A media console stands on two of these, 4,000 a year. Datum: top of the leg's inner face, at mid depth; y runs fore and aft.

- The cabinet above is 460 deep, its underside 150 from the floor. M6 bolts reach 19 down at y = ±134, 27 outward from the inner face.
- Two 25 x 55 rails butt on the inner face: 8 mm dowels at y = ±169.5, 10.5 and 44.5 down; connecting bolts at y = ±166, 27.5 down.
- A 40 x 110 beam butts at the middle: dowels at y = ±10, 23 and 87 down; bolt at y = 11, 55 down.
- Dowels enter 11. Connecting bolts have 6 mm threads, 15 long.
- Below go two levelling feet, 10 high, with 35 mm pads and M6 x 25 studs.

One leg may carry 1,900 N. Ends and sole get 2 mm edge band. The owner must be able to take the bolts out again.

Bolts that come out again need metal threads, so M6 inserts, 10 across and 25 long, go into 8.5 mm pilots, 28 deep, at top and sole. They enter the board's edge, where MDF splits easily. I therefore glue the leg from three 18 mm layers: the inserts sit in the middle one, and the outer two back it up. The resulting 54 mm also covers the 35 mm pads.

The block is routed to 450 x 138 mm. Bands make it 454 x 140, which with the feet gives the 150 mm height and stays 3 mm inside the cabinet at front and rear.

The foot inserts stand 400 mm apart, further out than the bolts, for a wide stance. Dowel holes, 12 deep, and 5 mm bolt pilots, 16 deep, enter the inner face and end short of the inserts. A drilling jig sets all the holes.

The part in FreeCAD (millimetres):

```python
"""Leg. The inner face lies at x = 0, the top at z = 0."""

import FreeCAD as App
import Part
from FreeCAD import Vector

DEPTH = 460
BOARD = 18
BAND_T = 2  # oak-print ABS edge band
FOOT_INSET = 27
LEG_T, LEG_H = 3 * BOARD, 140  # glued up from three layers; drawn and cut as one block
LEG_SETBACK = 3
STRETCHER_H, STRETCHER_SETBACK = 55, 48  # the rear one mirrors the front one
STRETCHER_T = 25  # solid oak
BEAM_T, BEAM_H = 40, 110  # pine beam between the legs: it carries the dividers, so that the doors keep their gap
PITCH = 32
FIXING_YS = (3 * PITCH, 11 * PITCH)  # the cabinet's rows of fixings, from its front; the M6 bolts keep to the first and mirror it at the rear
DOWEL_D = 8
DOWEL_IN_FACE = 11
DOWEL_SPAN = 34
BEAM_DOWEL_SPANS = (20, 2 * PITCH)  # across and up
CAM_AXIS = 9
BOLT_THREAD_L = 15
PILOT_D = 5
INSERT_PILOT = 8.5
INSERT_DEEP = 28
END_ROOM = 1  # a blind hole is this much deeper than what goes into it


def pair(span):
    return (-span / 2, span / 2)


LEG_L = DEPTH - 2 * LEG_SETBACK
STRETCHER_Y = DEPTH / 2 - STRETCHER_SETBACK - STRETCHER_T  # inner faces, from the middle
LEG_BOLT_Y, FOOT_SPAN = DEPTH / 2 - FIXING_YS[0], LEG_L - 2 * FOOT_INSET
STRETCHER_DOWELS = [Vector(0, y, z - STRETCHER_H / 2) for y in pair(2 * STRETCHER_Y + STRETCHER_T) for z in pair(DOWEL_SPAN)]
BEAM_DOWELS = [Vector(0, y, z - BEAM_H / 2) for y in pair(BEAM_DOWEL_SPANS[0]) for z in pair(BEAM_DOWEL_SPANS[1])]


def bore(direction, points, diameter, depth):
    return [Part.makeCylinder(diameter / 2, depth, point, direction) for point in points]


inward = Vector(1, 0, 0)
up = Vector(0, 0, 1)
down = Vector(0, 0, -1)
bottom = BAND_T - LEG_H

leg_w = LEG_L - 2 * BAND_T
leg = Part.makeBox(LEG_T, leg_w, LEG_H - BAND_T, Vector(0, -leg_w / 2, bottom))
holes = bore(inward, STRETCHER_DOWELS + BEAM_DOWELS, DOWEL_D, DOWEL_IN_FACE + END_ROOM)
cam_bolts = [Vector(0, y, -STRETCHER_H / 2) for y in pair(2 * (STRETCHER_Y + CAM_AXIS))] + [Vector(0, BEAM_T / 2 - CAM_AXIS, -BEAM_H / 2)]
holes += bore(inward, cam_bolts, PILOT_D, BOLT_THREAD_L + END_ROOM)
holes += bore(down, [Vector(LEG_T / 2, y, 0) for y in pair(2 * LEG_BOLT_Y)], INSERT_PILOT, INSERT_DEEP)
holes += bore(up, [Vector(LEG_T / 2, y, bottom) for y in pair(FOOT_SPAN)], INSERT_PILOT, INSERT_DEEP)
leg = leg.cut(holes)

result = leg
Part.show(result)
```
